The upper half of the housing that hangs a tilting camera under a drone's nose. Datum: the tilt axis, with x across, y to the rear and z up.

- Body: flat floor at z +13.2, wall at y 31.4. Two 1.7 mm screws go up into the floor at (±5.5, 19.4).
- Lower half: joins at z 0. Screws of 1.4 mm go down into it at (±15.1, −5.5) and come up from it at (±13.4, 25.8), where round recesses 3.15 mm wide and 0.6 mm deep take this half's bosses.
- Camera head: 23.2 mm wide, on 5 mm trunnions that end at x ±15.2. Each has a rubber ring of 1 mm cord at x ±13.7, which must be squeezed for friction. The trunnions are hollow: the camera's 1 mm lead comes out of the one at +x and runs to the rear inside the cheek.
- The head carries a tab 8 mm wide and 1.2 mm thick, reaching 10.6 mm from the axis. It points up when the camera looks straight down, and must stop there, arriving from the rear. A finger can load it with 5 N.

The cheeks should look like gimbal motors. 200,000 a year.

Two halves that meet on the tilt axis let the finished head be laid in from above and clamped, so the trunnions need no separate caps. This half is moulded in ABS with 1 mm walls, open downward.

The cheeks stand 24 mm apart, 0.4 mm clear of the head on each side. Half-round journals of 5.2 mm take the trunnions. Beside them a wider groove leaves 0.84 mm for the 1 mm ring, and this squeeze holds the camera where it is set.

Each seat is a block 3.3 mm thick and 8.6 mm long that runs up to the roof among 1 mm walls. Left solid, it would sink as it cools, and the ring is squeezed by only 0.16 mm. So each block is cored from above, like the front screw's hole beside it, with a pocket from y −3 to 3.3. The pocket is 1.6 mm wide at the roof and narrows to 1.3 mm, x ±13 to ±14.3, at a round floor 1 mm above the ring's groove. Walls of 0.9 to 1.3 mm remain, the thinnest beside the screw's hole, and journal and groove stay whole. Above the round cheek the pocket comes out through the sloping front as a slot 5 mm high, since a skin there would be an undercut. The lower half's seats are as thick, and its designer is asked for the same pocket from below, also ending 1 mm from the groove.

A cross wall in front of the upright tab is the stop for looking down. It overlaps the tab by 1.4 mm over its full width and is tied to the roof by a slope, which takes the finger's push.

The front screws sit at the bottom of deep holes in the cheeks, close to the rings they have to squeeze. Stepped round discs outside give the motor look. The flat roof bears on the body's floor.

The model, in CadQuery:

```python
"""Camera housing top, drawn from the drone's origin: the tilt axis lies at y -57.4, z 21.2."""

import math
import cadquery as cq

WALL = 1.0
DRAFT = 0.75
PLAY = 0.1
SMALL_SCREW, SMALL_LENGTH = 1.4, 4
BODY_SCREW = 1.7
PILOT = 0.8  # pilot hole over screw diameter
BOSS_D = 3.0
CHIN = 34.4
TUB_FRONT = -26
TILT_Y = -57.4
TILT_Z = 21.2
TRUNNION_D = 5
TRUNNION_END = 15.2
TAB_R = 10.6
TAB_T = 1.2
STOP_Z = TILT_Z + 9.2
CHEEK_X, CHEEK_STEPS = 12, [(8.5, 18.4), (7, 19.4), (5.4, 20.3)]  # radius, outer x
RING_X, RING_CORD = 13.7, 1  # friction rings
HOUSING_FRONT = -46.2
HOUSING_TAPER = 5
CHEEK_SCREW, HOUSING_SCREW, MOUNT_SCREW = (15.1, -62.9), (13.4, -31.6), (5.5, -38)


def pair(x, y):
    return [(x, y), (-x, y)]


def lean(height, draft=DRAFT):
    return abs(height) * math.tan(math.radians(draft))


def box(x0, x1, y0, y1, base, end, draft):
    """A box from height base to height end, narrowing by draft."""
    width, depth = abs(x1 - x0), abs(y1 - y0)
    inset = lean(end - base, draft)
    return (
        cq.Workplane("XY", origin=((x0 + x1) / 2, (y0 + y1) / 2, base))
        .rect(width, depth)
        .workplane(offset=end - base)
        .rect(width - 2 * inset, depth - 2 * inset)
        .loft(ruled=True)
    )


def cones(points, d0, d1, z0, z1):
    cone = cq.Solid.makeCone(d0 / 2, d1 / 2, z1 - z0)
    return cq.Workplane("XY", origin=(0, 0, z0)).pushPoints(points).eachpoint(lambda loc: cone.moved(loc), True)


def posts(points, d, tip, root):
    """Round bosses or core pins of diameter d at their tips, growing toward their roots."""
    return cones(points, d, d + 2 * lean(root - tip), tip, root)


def pins(points, d, z0, z1):
    return cq.Workplane("XY", origin=(0, 0, z0)).pushPoints(points).circle(d / 2).extrude(z1 - z0)


def about_x(d, x0, x1):
    """A cylinder about the tilt axis."""
    return cq.Workplane("YZ", origin=(x0, TILT_Y, TILT_Z)).circle(d / 2).extrude(x1 - x0)


def head_gap(wall=0.0):
    """The gap between the cheeks, which is cored from below."""
    draft = -DRAFT if wall else DRAFT
    return box(-CHEEK_X - wall, CHEEK_X + wall, -90, HOUSING_FRONT + wall, TILT_Z - bool(wall), TILT_Z + 15, draft)


def housing_profile(wall=0.0):
    """The housing as seen from the side: the round cheek and the flank behind it."""
    front, end = TILT_Y - 5.5 + wall, CHIN - wall
    return (
        cq.Workplane("YZ")
        .polyline([(front, TILT_Z), (0, TILT_Z), (0, end), (front + 4.2, end)])
        .close()
        .extrude(30, both=True)
        .union(about_x(2 * (CHEEK_STEPS[0][0] - wall), -30, 30))
    )


def housing_plan(inset):
    """The housing as seen from above, moved in by inset."""
    x, back = CHEEK_STEPS[0][1] - inset, TUB_FRONT - 0.6 - inset
    return (
        cq.Sketch()
        .polygon([(x, -72), (x, back), (-x, back), (-x, -72), (x, -72)])
        .vertices(">Y")
        .fillet(2.5 - inset)
    )


def housing_body(wall=0.0):
    """The upper half of the camera housing with its cheeks, or the room in it."""
    side_x = CHEEK_STEPS[0][1]
    split_z = TILT_Z - bool(wall)
    height = CHIN + 1 - split_z
    inset = wall - lean(split_z - TILT_Z, HOUSING_TAPER)
    tapered = (
        cq.Workplane("XY", origin=(0, 0, split_z))
        .placeSketch(
            housing_plan(inset),
            housing_plan(inset + lean(height, HOUSING_TAPER)).moved(cq.Location(cq.Vector(0, 0, height))),
        )
        .loft(ruled=True)
    )
    half = housing_profile(wall).intersect(tapered).cut(head_gap(wall))
    for r, x in CHEEK_STEPS[1:]:
        for side in (1, -1):
            disc = about_x(2 * (r - wall), side * (side_x - 2), side * 25)
            half = half.union(disc.intersect(box(wall - x, x - wall, -80, 0, split_z, CHIN, 1)))
    return half


seat = TILT_Z + WALL
over_groove = TRUNNION_D + 1.68 * RING_CORD + 2 * WALL

room = housing_body(WALL)
for side in (1, -1):
    room = room.cut(
        box(side * CHEEK_X, side * (RING_X + 1.6), TILT_Y - 4.3, TILT_Y + 4.3, TILT_Z, TILT_Z + 14, -DRAFT)
    )
room = room.cut(posts(pair(*CHEEK_SCREW), 4.8, TILT_Z, CHIN))
room = room.cut(posts(pair(*HOUSING_SCREW), BOSS_D, TILT_Z - 0.6, CHIN))

# Roof over the head, with the stop at which it looks straight down
roof = cq.Workplane("XY", origin=(0, TILT_Y + 0.6, CHIN - WALL)).box(
    2 * (CHEEK_X + 0.6), HOUSING_FRONT - TILT_Y - 0.1, WALL, centered=(True, False, False)
)
stop = (
    cq.Workplane("YZ")
    .polyline(
        [
            (TILT_Y - TAB_T / 2 - WALL, STOP_Z),
            (TILT_Y - TAB_T / 2, STOP_Z),
            (TILT_Y - TAB_T / 2, TILT_Z + TAB_R + 0.3),
            (TILT_Y + 1.4, CHIN - 0.6),
            (TILT_Y + 1.4, CHIN),
            (TILT_Y - 0.2, CHIN),
            (TILT_Y - TAB_T / 2 - WALL, TILT_Z + TAB_R + 0.6),
        ]
    )
    .close()
    .extrude(CHEEK_X + 0.6, both=True)
)

housing = (
    housing_body()
    .union(roof)
    .union(stop)
    .union(posts(pair(*HOUSING_SCREW), BOSS_D, TILT_Z - 0.6, TILT_Z + 1))
    .cut(room)
)

# Screw holes; the cored holes of the self-tapping screws have a lead-in
mouth = TILT_Z - 0.6
housing = (
    housing.cut(posts(pair(*CHEEK_SCREW), 3, seat, CHIN))
    .cut(pins(pair(*CHEEK_SCREW), SMALL_SCREW + 0.2, 0, seat))
    .cut(cones(pair(*HOUSING_SCREW), SMALL_SCREW + 0.1, SMALL_SCREW * PILOT, mouth, mouth + 0.25))
    .cut(pins(pair(*HOUSING_SCREW), SMALL_SCREW * PILOT, mouth, mouth + SMALL_LENGTH - WALL + 0.5))
    .cut(pins(pair(*MOUNT_SCREW), BODY_SCREW + 0.2, CHIN - 2, CHIN))
)

for side in (1, -1):
    # A pocket from above cores each trunnion seat, and leaves a wall over the ring's groove
    pocket = box(
        side * (CHEEK_X + WALL), side * (RING_X + 0.6), TILT_Y - 3, TILT_Y + 3.3, TILT_Z + 2.5, CHIN, -DRAFT
    ).cut(about_x(over_groove, side * CHEEK_X, side * (RING_X + 1.6)))
    # Journals, and grooves that squeeze the friction rings
    journal = about_x(TRUNNION_D + 2 * PLAY, side * (CHEEK_X - 0.5), side * (TRUNNION_END + 0.3))
    groove = about_x(TRUNNION_D + 1.68 * RING_CORD, side * (RING_X - 0.7), side * (RING_X + 0.7))
    housing = housing.cut(pocket).cut(journal).cut(groove)

result = housing
```
